Metal bars swing beside zinc posts and must never touch them; this soft cover goes over each post. Heights count from the post's foot flange, which is 10 mm across. The post is a blade of 3.5 × 7.6 mm with its broad faces toward the bars, and its root swells from 3.2 mm diameter at 21.75 mm up to 8 mm at the flange. A 4 mm cord crosses the post with its middle at 24.75 mm. On some posts it drops in from above; on others it slides in from one side, so that side must be free. The bars' flanks reach from 19.5 to 29.5 mm up and stand 11 mm apart. Each instrument has 88 posts, so 35,200 covers a year.

The cover has to be soft, quiet and cheap in large numbers, so it is moulded in EPDM rubber.

The outside is a plain 10 mm cylinder, which leaves 0.5 mm to the bar on each side: close enough to guide it, loose enough to let it ring. The bore follows the post. At the top it is a slot 0.1 mm smaller than the blade, so it grips; below, it widens to the 8 mm root. The wall is 3.3 mm toward the bars at the slot and 1 mm at the very foot, below the bars. Because the bore widens downward, the core pin draws out that way, and the sleeve goes on wide end first.

It reaches up to the cord's underside all round, so it covers the first 3 mm or so of the bars' flanks. On one side a cheek continues to 3.5 mm above the cord's middle. The other side is cut away, so the cord can drop or slide in and one sleeve suits both kinds of post.

The model, in CadQuery:

```python
"""Sleeve. Keeps the bars off the post: it reaches up to the cord all round.
Here z = 0 is the cord's middle, 24.75 above the post's foot flange."""

import cadquery as cq

BAR_T = 10
BAR_TOP = 812
CORD_HOLE = 4.5
CORD_D = 4
CORD_Z = BAR_TOP - BAR_T / 2 + (CORD_HOLE - CORD_D) / 2
POST_W = 7.6
POST_T = 3.5
POST_EDGE = 0.6
CORD_SEAT = 4.2
POST_ROOT_D, POST_ROOT_TIP, POST_ROOT_END = 8, 3.2, -3  # inside the sleeve
SLEEVE_D, SLEEVE_CHEEK, SLEEVE_TIGHT = 10, 3.5, 0.1
POST_FOOT = 1.5
RAIL_TOP = 781
POST_H = CORD_Z - RAIL_TOP


def post_root():
    """A post swells toward its foot, since those at the ends of a row bear the cord's pull for good"""
    foot = POST_FOOT - POST_H
    return (
        cq.Workplane("XZ")
        .polyline([(0, foot), (POST_ROOT_D / 2, foot), (POST_ROOT_TIP / 2, POST_ROOT_END), (0, POST_ROOT_END)])
        .close()
        .revolve(360, (0, 0, 0), (0, 1, 0))
    )


sleeve_h = SLEEVE_CHEEK + POST_H - POST_FOOT

post = (
    cq.Workplane("XY", origin=(0, 0, POST_FOOT - POST_H))
    .rect(POST_T - SLEEVE_TIGHT, POST_W - SLEEVE_TIGHT)
    .extrude(sleeve_h)
    .edges("|Z")
    .fillet(POST_EDGE)
)

cord_seat = cq.Workplane("XY", origin=(0, (SLEEVE_D - CORD_SEAT) / 2, -CORD_D / 2)).box(
    2 * SLEEVE_D, SLEEVE_D, SLEEVE_D, centered=(True, True, False)
)

sleeve = (
    cq.Workplane("XY", origin=(0, 0, POST_FOOT - POST_H))
    .circle(SLEEVE_D / 2)
    .extrude(sleeve_h)
    .cut(post)
    .cut(post_root())
    .cut(cord_seat)
)

result = sleeve
```
